A slotted optical limit sensor must be held on the side of a beam and be adjustable along it; two per module make 600 brackets a year. Measured down from the beam's top face, T-slots for M3 slot nuts run along the side at 25 and 48 mm, and the sensor's two screw holes, 19 mm apart, belong on the 48 mm line, which puts the lower slot behind the sensor. The centre of the sensor's slot is 6.7 mm from its own mounting face and has to lie 9.7 mm out from the beam, where a flag passes without touching; the sensor weighs 3 g.

The sensor's face has to stand 3 mm off the beam, and sheet of 3.04 mm gives that distance by its thickness alone, with no bend. The bracket is laser cut from DC01, the two threads are tapped in a jig, and it is tumbled and zinc plated.

The sensor covers the lower slot, so the bracket hangs from the upper one. Two 3.4 mm holes, 14 mm apart, take M3 screws into slot nuts there. Slackened, it slides along the beam to set the trip point, and two screws keep it from turning.

The sensor's M3 threads are in the plate itself, 23 mm lower and 19 mm apart. They lie over the lower slot, so a screw tip that comes through meets no metal. The outline is 28 x 33 mm, with 5 mm beyond each row of holes.

The part in build123d (millimetres):

```python
"""Sensor bracket. Flat on z = 0; the sensor's threads lie on its x axis.

y points down the beam's side, so the holes for the upper slot are at y = -23.
"""

from build123d import *

CLEAR = {3: 3.4, 4: 4.5, 5: 5.5}
PLATE = 3.04
UPPER_SLOT_Z, LOWER_SLOT_Z = -25, -48
SENSOR_HOLES = (-9.5, 9.5)
BRACKET_W, BRACKET_EDGE, BRACKET_SCREWS = 28, 5, (-7, 7)
CORNER_R = 2

span = UPPER_SLOT_Z - LOWER_SLOT_Z
with BuildPart() as bracket:
    with BuildSketch():
        with Locations((0, -span / 2)):
            RectangleRounded(BRACKET_W, span + 2 * BRACKET_EDGE, CORNER_R)
        with Locations(*[(x, -span) for x in BRACKET_SCREWS]):
            Circle(CLEAR[3] / 2, mode=Mode.SUBTRACT)
        with Locations(*[(x, 0) for x in SENSOR_HOLES]):
            Circle(3 / 2, mode=Mode.SUBTRACT)
    extrude(amount=PLATE)

result = bracket.part
```
